This carrier holds a vehicle's electrics upright in a closed steel box and cools the motor driver, which sheds perhaps 33 W. Forty a year.

Datum: x outward from the box's middle, y from the carrier's middle, z from the deck. The units' backs lie at x = -77; the box wall is at -91. M6 deck bolts: x = -25 and 15, y = ±200. It enters, complete, through a 450 x 181 mm opening.

Unit centres (y, z), then M4 screw spacing:
- Driver: -104, 97; 176 x 100
- Contactor: 16, 57; 56 upright
- Isolator: 80, 57; 66 upright
- Fuses: 123, 65; 76 upright
- Converter: 151, 150; 76 level
- Receiver: 169, 50; 46 upright

A circuit board at 49, 136 stands on M3 press-in standoffs, 90 x 60. Cables arrive at the +y end and need tying.

Cooling decides the material. Aluminium 5052 spreads the driver's heat well and still folds, so one 3.04 mm sheet serves as bracket and heat sink. Its two legs give about 0.13 m2 on each side, and the foot leads heat into the deck. The driver's temperature is to be tested.

It is a simple L with a 4 mm inside radius. The upright leg is 440 x 176 mm, just under the 450 x 181 mm opening, so everything can be wired on the bench and go in as one unit. Its back is 11 mm from the wall, room for nuts and screw ends.

The foot reaches outward to x = 35, past the outer bolts, where a driver gets at them. Its four holes are 7 mm.

Unit holes are 5.4 mm for press-in M4 nuts, because nobody can hold a loose nut behind the plate. The board's standoffs get 4.2 mm. Four 10 x 6 mm slots near the +y end take the cable ties.

CAD program (build123d, mm):

```python
"""Equipment plate. x runs outward from the box's middle, y from the plate's middle, z = 0 lies on the deck. It is the driver's heat sink.

UNITS and BOARD_AT are given in the vehicle's y and z; less BAY_Y and Z_DECK they are the plate's."""

from build123d import *

T_LIGHT = 3.04
T_PLATE = 4.76
Z_FOOT = 320
CLINCH = {4: (5.4, 7.9), 5: (6.4, 8.7)}  # shank and body of self-clinching nuts
Z_DECK = Z_FOOT - T_PLATE
TIE_SLOT = (10, 6)
BAY_U, BAY_Y, BAY_L, BAY_BOLTS = -5, -193, 440, (40, 400)
FUSE_HOLES = (0, 76)
U_MOUNT = -77
MOUNT_H = 176
MOUNT_TOE = 35
UNITS = {  # on the equipment plate: middle (y, z) in the vehicle, and the screws' spacing along y and z
    "Motor driver": ((-297, 412), (176, 100)), "Contactor": ((-177, 372), (0, 56)), "Isolator": ((-113, 372), (0, 66)),
    "Fuse block": ((-70, 380), FUSE_HOLES), "Converter": ((-42, 465), (76, 0)), "Receiver": ((-24, 365), (0, 46))}
BOARD_AT = (-144, 451)
BOARD_HOLES = (90, 60)
SIDES = (-1, 1)


def folded(corners, thickness, radius=None):
    """The section of a sheet that is folded square at each corner of its middle line."""
    points = [Vector(*c) for c in corners]
    ways = [(b - a).normalized() for a, b in zip(points, points[1:])]
    lefts = [Vector(-w.Y, w.X) * thickness / 2 for w in ways]
    shifts = [lefts[0], *(a + b for a, b in zip(lefts, lefts[1:])), lefts[-1]]
    with BuildSketch() as section:
        with BuildLine():
            Polyline(*(p - s for p, s in zip(points, shifts)), *(p + s for p, s in zip(points[::-1], shifts[::-1])), close=True)
        make_face()
        for point, shift, a, b in zip(points[1:], shifts[1:], ways, ways[1:]):
            inward = shift * a.cross(b).Z
            fillet(section.vertices().sort_by_distance(point + inward)[0], radius or thickness)
            fillet(section.vertices().sort_by_distance(point - inward)[0], (radius or thickness) + thickness)
    return section.sketch


def grid(a, b):
    """The corners of a rectangle a by b; two points if one side is 0."""
    return sorted({(i * a / 2, j * b / 2) for i in SIDES for j in SIDES})


def unit_screws(name):
    (y, z), spacing = UNITS[name]
    return [(y + a, z + b) for a, b in grid(*spacing)]


UNIT_SCREWS = [spot for name in UNITS for spot in unit_screws(name)]
BOARD_SCREWS = [(BOARD_AT[0] + a, BOARD_AT[1] + b) for a, b in grid(*BOARD_HOLES)]

web = U_MOUNT - T_LIGHT / 2
with BuildPart() as plate:
    extrude(Plane.XZ * folded([(MOUNT_TOE, T_LIGHT / 2), (web, T_LIGHT / 2), (web, MOUNT_H)], T_LIGHT, 4), BAY_L / 2, both=True)
    with Locations((BAY_U, 0)), Locations(grid(*BAY_BOLTS)):
        Hole(3.5)
    for spots, hole in ((UNIT_SCREWS, CLINCH[4][0]), (BOARD_SCREWS, 4.2)):
        with Locations(Plane.YZ.offset(web)), Locations([(y - BAY_Y, z - Z_DECK) for y, z in spots]):
            Cylinder(hole / 2, 2 * T_LIGHT, mode=Mode.SUBTRACT)
    with BuildSketch(Plane.YZ.offset(web)), Locations((BAY_L / 2 - 10, MOUNT_H / 2)), GridLocations(0, 40, 1, 4):
        SlotOverall(*TIE_SLOT)  # the looms are tied here
    extrude(amount=T_LIGHT, both=True, mode=Mode.SUBTRACT)

result = plate.part
```
